This ring sits in the socket of an arm prosthesis. It holds the hand on and gives the wrist its clicks. We need 300 a year.

Datum: the ring's front face and axis, depths measured rearward. Angles run counterclockwise seen from the front, from the little finger's side of the unturned hand.
- Socket: bore 38 mm, floor at 10.5 mm. Two opposite 3 mm pins, at 0° and 180° on 16.7 mm radius, stand 2 mm out of the floor. A snap ring, 34.6 mm inside, lies in a groove from 4.7 to 6.3 mm.
- Hand: a 19.95 mm hub with five lugs of 12.6 mm radius, lying from 3.05 to 5.55 mm deep. They span 0–60°, 100–120°, 145–165°, 210–255° and 285–310°. They must enter only with the hand turned 180°, and then turn freely. A latch on the hand stops it at 165° either way. Pressed, the latch lets the hand reach 180°, and comes within 16.9 mm of the axis, down to 1.55 mm deep.
- Two 3 mm sprung balls on 14.4 mm radius, 195° apart at 105° and 300°, press on the front face with up to 74 N each. They should click every 15°.

The hand pulls with up to 441 N. Expect sweat and daily turning.

Hard balls cross the front face every day, so the ring is 420 stainless: turned, milled, then hardened and ground.

A 3 mm lip with a 20 mm bore holds the lugs, which turn behind it in a 29 mm bore. Five gaps of 12.9 mm radius pass them, each 3° wider than its lug at both ends. The 60° lug fits only the 66° gap, as the next is 51°, so there is one entry angle. The gaps' rear edges have 0.4 mm chamfers, where the lugs run onto the lip. One click from the entry angle each lug overlaps the lip by only 12°, or 13.5 mm of arc for all five, and the balls' 2 x 74 N adds to the hand's pull. So 441 + 148 = 589 N shears it by 589 / (13.5 x 3) = 14.5 MPa.

Twenty-four cones, 2 mm across and 1 mm deep, give the 15° clicks. Both balls seat together, because 195° is 13 steps.

The nose is 33 mm across, which clears the snap ring; the ring bears on the shoulder behind it. Six slots at the rear, 3.1 mm wide and 2.2 mm deep, take the two pins and stop rotation. Only one of the six positions puts the entry at 180°, so assembly must check it.

The part in FreeCAD (millimetres):

```python
"""Coupling ring. Castellated behind, with the wrist's detent seats in front.

X points forward along the axis, and the front face lies at X = -8.05. Angles run from +Y toward +Z.
"""

import math
import FreeCAD as App
import Part
from FreeCAD import Vector

PLAY = 0.05
PLATE_BACK = -8
GAP = 0.3
HUB_D = 20
BAYONET = ((0, 60), (100, 120), (145, 165), (210, 255), (285, 310))  # each lug, from and to
BAYONET_R = 12.6
BAYONET_PLAY = 3
BAYONET_CHAMFER = 0.4
COUPLING_D, COUPLING_NOSE_D, COUPLING_L, COUPLING_LIP, COUPLING_STEP = 38, 33, 10.5, 3, 6.3
CLICK_R = 14.4
CLICKS = 24
CASTLES = 6
COUPLING_BORE = 29
CLICK_SEAT = 1
CASTLE_W, CASTLE_DEPTH, CASTLE_R = 3.1, 2.2, 0.5
COUPLING_FRONT = PLATE_BACK - PLAY
WEB_FRONT = COUPLING_FRONT - COUPLING_L
AXIS = Vector(1, 0, 0)


def polar(radius, degrees):
    angle = math.radians(degrees)
    return Vector(0, radius * math.cos(angle), radius * math.sin(angle))


def turned(*profile):
    """Revolves (x, diameter) corners about X."""
    points = [Vector(x, -d / 2, 0) for x, d in profile]  # the seam falls in a bayonet gap and a castle slot
    return Part.Face(Part.makePolygon(points + points[:1])).revolve(Vector(), AXIS, 360)


def sector(radius, start, stop, corner, grow=0):
    """Outline of a sector of a disc, with rounded outer corners and its rim and sides moved out by grow."""
    turn = math.degrees(math.asin(corner / (radius - corner)))
    tangent = math.sqrt((radius - corner) ** 2 - corner ** 2)

    def side(angle, inward):
        out = polar(grow, angle - inward * 90)
        centre = polar(radius - corner, angle + inward * turn)
        return (
            polar(radius / 2, angle) + out,
            polar(tangent, angle) + out,
            centre + polar(corner + grow, angle + inward * (turn - 90) / 2),
            polar(radius + grow, angle + inward * turn),
        )

    a, b = side(start, 1), side(stop, -1)
    return Part.Wire([
        Part.LineSegment(a[0], a[1]).toShape(),
        Part.Arc(a[1], a[2], a[3]).toShape(),
        Part.Arc(a[3], polar(radius + grow, (start + stop) / 2), b[3]).toShape(),
        Part.Arc(b[3], b[2], b[1]).toShape(),
        Part.LineSegment(b[1], b[0]).toShape(),
        Part.LineSegment(b[0], a[0]).toShape(),
    ])


def bayonet_gap(start, stop, grow=0):
    return sector(BAYONET_R + GAP, 180 + start - BAYONET_PLAY, 180 + stop + BAYONET_PLAY, 1.6, grow)


step, lip = COUPLING_FRONT - COUPLING_STEP, COUPLING_FRONT - COUPLING_LIP
ring = turned(
    (COUPLING_FRONT, HUB_D + 0.6),
    (COUPLING_FRONT, COUPLING_NOSE_D),
    (step, COUPLING_NOSE_D),
    (step, COUPLING_D - PLAY),
    (WEB_FRONT + 0.5, COUPLING_D - PLAY),
    (WEB_FRONT, COUPLING_D - PLAY - 1),
    (WEB_FRONT, COUPLING_BORE),
    (lip, COUPLING_BORE),
    (lip, HUB_D),
    (COUPLING_FRONT - 0.3, HUB_D),
)

for start, stop in BAYONET:  # chamfered where the lugs run onto the lip
    gap = bayonet_gap(start, stop)
    mouth = bayonet_gap(start, stop, BAYONET_CHAMFER)
    ring = ring.cut(Part.Face(gap.translated(Vector(lip, 0, 0))).extrude(Vector(COUPLING_LIP, 0, 0)))
    ring = ring.cut(Part.makeLoft([
        mouth.translated(Vector(lip, 0, 0)),
        gap.translated(Vector(lip + BAYONET_CHAMFER, 0, 0)),
    ], True, True))

slot = Part.makeBox(2 * CASTLE_DEPTH, 2 * COUPLING_D, CASTLE_W,
                    Vector(WEB_FRONT - CASTLE_DEPTH, -COUPLING_D, -CASTLE_W / 2))
slot = slot.makeFillet(CASTLE_R, [e for e in slot.Edges if e.Length > COUPLING_D])
for k in range(CASTLES // 2):
    ring = ring.cut(slot.rotated(Vector(), AXIS, 360 * k / CASTLES))

for k in range(CLICKS):
    apex = polar(CLICK_R, 360 * k / CLICKS) + Vector(COUPLING_FRONT - CLICK_SEAT, 0, 0)
    ring = ring.cut(Part.makeCone(0, CLICK_SEAT, CLICK_SEAT, apex, AXIS))

result = ring
Part.show(result)
```
